On its left side, a drone's 20 mm wide camera is carried by this part, which fills the space to a metal plate. The camera's side is at x = 10 and the plate runs from x = 11.1 to 14.1. The plate has a window with corners (y, z) at (−49.4, 16.8), (−45, 10.6), (−39.2, 10.6), (−39.2, 18.5), (−41.5, 22.4) and (−45.6, 22.4), all rounded at 1.2 mm; its rear edge is at y = −33.3, and a body wall behind must find a face at x = 11.1 to lean on, back to y = −31 and from z = 12 to 19. An M2 screw with a 3.5 mm head pivots the camera at (−42.5, 13.8) and must hold its tilt by friction. A second M2 screw stands 2 mm out of the camera's side, 4.2 mm from the pivot and 20 degrees above straight ahead at zero tilt. Tilt must end at 10 and 40 degrees up. 300 a year.

Friction needs a broad face against the camera, and the window offers a key against turning, so the part is a flat cheek with a plug on it. The cheek is 1.1 mm thick and fills the gap between camera and plate. The plug is 3 mm deep, ends flush with the plate's outer face and is 0.3 mm oversize across the window, to be filed to fit. Powder printing holds about ±0.2 mm, so a plug only 0.08 mm oversize could come out 0.12 mm loose or 0.28 mm tight. This one comes out 0.1 to 0.5 mm oversize, and is filed evenly all round until it presses into its plate. The pivot screw's head bears on the plug and squeezes it against the camera.

The second screw runs in an arc slot 2.3 mm wide on the 4.2 mm radius. I shorten the arc at each end by the screw's 0.15 mm side play, so it stops at 10 and 40 degrees. The cheek runs back to y = −30.5, past the plate, as a rest for the body wall. Two 1.4 mm holes also pass through. It is printed in PA12 powder, which needs no tool for 300 pieces.

The part in CadQuery (millimetres):

```python
"""Camera mount left. A cheek between camera and plate, with a plug that fills the plate's big window."""

import math
import cadquery as cq

M2 = 2.0
M2_CLEAR = 2.2
CAGE_X = 12.6
CAGE_T = 3.0
CAGE_SEAT, CAGE_SEAT_R = [(-49.4, 16.8), (-45, 10.6), (-39.2, 10.6), (-39.2, 18.5), (-41.5, 22.4), (-45.6, 22.4)], 1.2
CHEEK, CHEEK_R = [(-50.4, 16.8), (-45.4, 8.6), (-36, 8), (-30.5, 11.5), (-30.5, 19), (-38, 23.4), (-46, 23.4)], 1.5
CHEEK_HOLES, CHEEK_HOLE_D, CHEEK_TIGHT = [(-42.8, 20.4), (-41.2, 17.6)], 1.4, 0.3  # the plug is printed oversize, and filed until it presses into its plate
PIVOT_Y, PIVOT_Z = -42.5, 13.8
CAMERA_W = 20.0
TILT_MIN = 10.0
TILT_MAX = 40.0
STOP_R = 4.2
STOP_ANGLE = 160.0
STOP_SLOT = 2.3
STOP_PLAY = math.degrees((STOP_SLOT - M2) / 2 / STOP_R)


def polar(r, angle):
    """The point at radius r and an angle in degrees."""
    return r * math.cos(math.radians(angle)), r * math.sin(math.radians(angle))


cheek = (
    cq.Workplane("YZ")
    .workplane(offset=CAMERA_W / 2)
    .polyline(CHEEK)
    .close()
    .extrude(CAGE_X - CAGE_T / 2 - CAMERA_W / 2)
    .edges("|X")
    .fillet(CHEEK_R)
)
plug = (
    cq.Workplane("YZ")
    .workplane(offset=CAGE_X - CAGE_T / 2)
    .polyline(CAGE_SEAT)
    .close()
    .offset2D(CHEEK_TIGHT / 2, "intersection")
    .extrude(CAGE_T)
    .edges("|X")
    .fillet(CAGE_SEAT_R + CHEEK_TIGHT / 2)
)

pivot_hole = cq.Workplane("YZ").moveTo(PIVOT_Y, PIVOT_Z).circle(M2_CLEAR / 2).extrude(2 * CAGE_X)
cheek_holes = cq.Workplane("YZ").pushPoints(CHEEK_HOLES).circle(CHEEK_HOLE_D / 2).extrude(2 * CAGE_X)

start = STOP_ANGLE - TILT_MAX + STOP_PLAY
end = STOP_ANGLE - TILT_MIN - STOP_PLAY
middle = (start + end) / 2
inner, outer = STOP_R - STOP_SLOT / 2, STOP_R + STOP_SLOT / 2
stop_slot = (
    cq.Workplane("YZ", origin=(0, PIVOT_Y, PIVOT_Z))
    .moveTo(*polar(outer, start))
    .threePointArc(polar(outer, middle), polar(outer, end))
    .tangentArcPoint(polar(inner, end), relative=False)
    .threePointArc(polar(inner, middle), polar(inner, start))
    .tangentArcPoint(polar(outer, start), relative=False)
    .close()
    .extrude(2 * CAGE_X)
)

result = cheek.union(plug).cut(pivot_hole).cut(cheek_holes).cut(stop_slot)
```
